The upper half of a toy robot's head should look like bright metal, and it also has to press a rubber brake pad, 3 mm across and 4 long, onto the 6 mm ball of the neck so that the head keeps its pose. From the ball's centre, with y backward and z up, it meets the lower half at z = 10.7 mm, on a rim 12 mm wide from y = −27 to −21 and about 14 mm wide from there to 6.8; the lower half leaves a 6.1 mm bore open above the ball, sends a 2 × 6 mm tapping screw up at y = −14 with its head's seat 1.4 mm below the rim, and shares a 3.2 mm eye at the front, centred on the rim, with a 4.2 mm flange behind the wall. A child pushes the head on with up to 30 N, and the pad must not press so hard that it drives the ball out downward; 60,000 a year.

ABS moulds well and takes chrome, so the cap is injection moulded in a polished cavity and then plated, with its posts masked. The walls are 1.3 mm, and stepped blocks follow the lower half's rim. The blocks are solid, so the sides grow to 2.3 mm there and the rear corners to nearly 3.8. Chrome shows every sink, so a few of the first mouldings must be plated and looked over there before any more are; if they sink, the blocks must be cored from below to walls of 1.3 mm.

The pad needs a firm backing close to the ball. A post of about 5.5 mm goes down through the open bore and ends at z = 3.4, just above the ball. The pad sits against a shoulder at z = 6.6 and is squeezed by 0.4 mm, a tenth of its length. More would help the friction, but the pad pushes straight toward the cup's mouth.

Rubber needs room to swell. Only the top 1 mm of the pad is gripped, in a 2.7 mm bore; below that the bore is 3.2 mm. A second post takes the screw, which bites over 4.6 mm. Half of the eye's 3.3 mm seat lies in the front edge, so closing the head traps the eye.

The model, in build123d:

```python
"""Head cap."""

import functools
import math
from build123d import *

DRAFT = 1
THIN = 1.3
PILOT = 1.6
BOSS = 4.2
PAD_L = 4
PAD_SEAT = 2.7
PAD_BOSS = 5
BALL = 6
HEAD_SQUEEZE, PAD_LAND, PAD_ROOM = 0.4, 1, 3.2  # the head's pad: the land that grips it, and the bore that guides it and lets it swell
HEAD_Y, HEAD_SEAM, HEAD_TOP, HEAD_HALF, HEAD_R, CHIN = (-27, 6.8), 10.7, 20.5, 6, 5, 0.4
JAW_BLOCKS = [(7, -14, 6.8, 3.3), (6.9, -21, -12, 7.3)]  # half width, y from and to, z of the edge
CAP_BLOCKS = [(7, -16.5, -1, 18.4), (6.9, -21, -14, 14.9), (6.5, -3, 5.7, 14.6), (6.95, -3, 6.75, 11.9)]
CROWN_STUD, HEAD_SCREW = -12.5, -14
EYE_D, EYE_OUT = 3.2, 2.2


def tan(angle):
    return math.tan(math.radians(angle))


FRONT = Plane.XZ
HEAD_PAD_Z = BALL / 2 - HEAD_SQUEEZE


def pad(outline, base, top, corner=0.0, edge=0.0, on=Plane.XY, taper=DRAFT):
    """A drafted block from base to top over an outline: (u0, u1, v0, v1) or points. corner and edge round it."""
    if isinstance(outline, tuple):
        u0, u1, v0, v1 = outline
        outline = [(u0, v0), (u1, v0), (u1, v1), (u0, v1)]
    with BuildPart() as block:
        with BuildSketch() as plan:
            Polygon(*outline, align=None)
            if corner:
                fillet(plan.vertices(), corner)
        extrude(amount=abs(top - base))
        if taper:
            draft(block.faces().sort_by(Axis.Z)[1:-1], Plane.XY, taper)
        if edge:
            fillet(block.faces().sort_by(Axis.Z)[-1].edges(), edge)
        if top < base:
            mirror(about=Plane.XY, mode=Mode.REPLACE)
    return block.part.moved(on.offset(base).location)


def post(u, v, diameter, base, top, on=Plane.XY, taper=0.0, lead=0.0):
    """A round boss, pin or hole from base to top, narrowing by taper, with a chamfer of lead at its top."""
    length, r = abs(top - base), diameter / 2
    tip = r - length * tan(taper)
    with BuildPart() as round_one:
        with BuildSketch(Plane.XZ):
            Polygon((0, 0), (r, 0), *([(tip, length - lead), (tip - lead, length)] if lead else [(tip, length)]), (0, length), align=None)
        revolve()
    return round_one.part.moved(on.location * Pos(u, v, base) * Rot(180 * (top < base), 0, 0))


def pilot(u, v, base, top, on=Plane.XY):
    """The cored hole that a tapping screw cuts its thread in."""
    return post(u, v, PILOT + 0.05, base, top, on, 0.6)


def cuboid(x0, x1, y0, y1, z0, z1):
    return pad((x0, x1, y0, y1), z0, z1, taper=0)


def ball(centre, radius):
    with BuildPart() as sphere:
        Sphere(radius)
    return sphere.part.moved(Pos(centre))


def grown(outline, by):
    u0, u1, v0, v1 = outline[:4]
    return u0 - by, u1 + by, v0 - by, v1 + by


def head_body(way, inset=0.0):
    """way: -1 for the head's shell under the seam, 1 for its cap."""
    front, rear = HEAD_Y
    with BuildPart() as body:
        if way > 0:
            add(pad(grown((-HEAD_HALF, HEAD_HALF, front, rear - 0.5), -inset), HEAD_SEAM, HEAD_TOP - inset, HEAD_R - inset, HEAD_R - 0.4 - inset))
        else:
            add(pad(grown((-HEAD_HALF, HEAD_HALF, front, -6), -inset), HEAD_SEAM, CHIN + inset, HEAD_R - inset, HEAD_R - 0.8 - inset))
        for half, y0, y1, z in CAP_BLOCKS if way > 0 else JAW_BLOCKS:
            if not inset or z == JAW_BLOCKS[0][3]:
                add(pad(grown((-half, half, y0, y1), -inset), HEAD_SEAM, z - way * inset, max(1.5 - inset, 0.2), max(0.8 - inset, 0)))
    return body.part


def eye_seat():
    return post(0, HEAD_SEAM, EYE_D + 0.1, -HEAD_Y[0] + EYE_OUT, -HEAD_Y[0] - THIN - 1, FRONT)


@functools.cache
def make_head_cap():
    with BuildPart() as cap:
        add(head_body(1))
        add(ball((0, CROWN_STUD, HEAD_TOP - 1.3), 1.9) & cuboid(-3, 3, CROWN_STUD - 3, CROWN_STUD + 3, HEAD_TOP - 0.5, HEAD_TOP + 1))
        add(post(0, HEAD_SEAM + 0.6, EYE_D + 0.9, -HEAD_Y[0] - 1, -HEAD_Y[0] + 1.4, FRONT) & cuboid(-4, 4, HEAD_Y[0] - 3, 0, HEAD_SEAM, HEAD_TOP))
        add(head_body(1, THIN), mode=Mode.SUBTRACT)
        add(post(0, HEAD_SCREW, BOSS, HEAD_TOP - 1, HEAD_SEAM, taper=0.8))
        add(post(0, 0, PAD_BOSS + PAD_ROOM - PAD_SEAT, HEAD_TOP - 1, BALL / 2 + 0.4, taper=0.6))  # holds the pad on the neck's ball
        add([post(0, 0, PAD_SEAT, 0, HEAD_PAD_Z + PAD_L), post(0, 0, 1.9, HEAD_PAD_Z + PAD_L, HEAD_TOP - THIN, taper=0.6)], mode=Mode.SUBTRACT)
        add(post(0, 0, PAD_ROOM, 0, HEAD_PAD_Z + PAD_L - PAD_LAND, lead=(PAD_ROOM - PAD_SEAT) / 2), mode=Mode.SUBTRACT)
        add([eye_seat(), pilot(0, HEAD_SCREW, HEAD_SEAM, HEAD_TOP - THIN)], mode=Mode.SUBTRACT)
    return cap.part


result = make_head_cap()
```
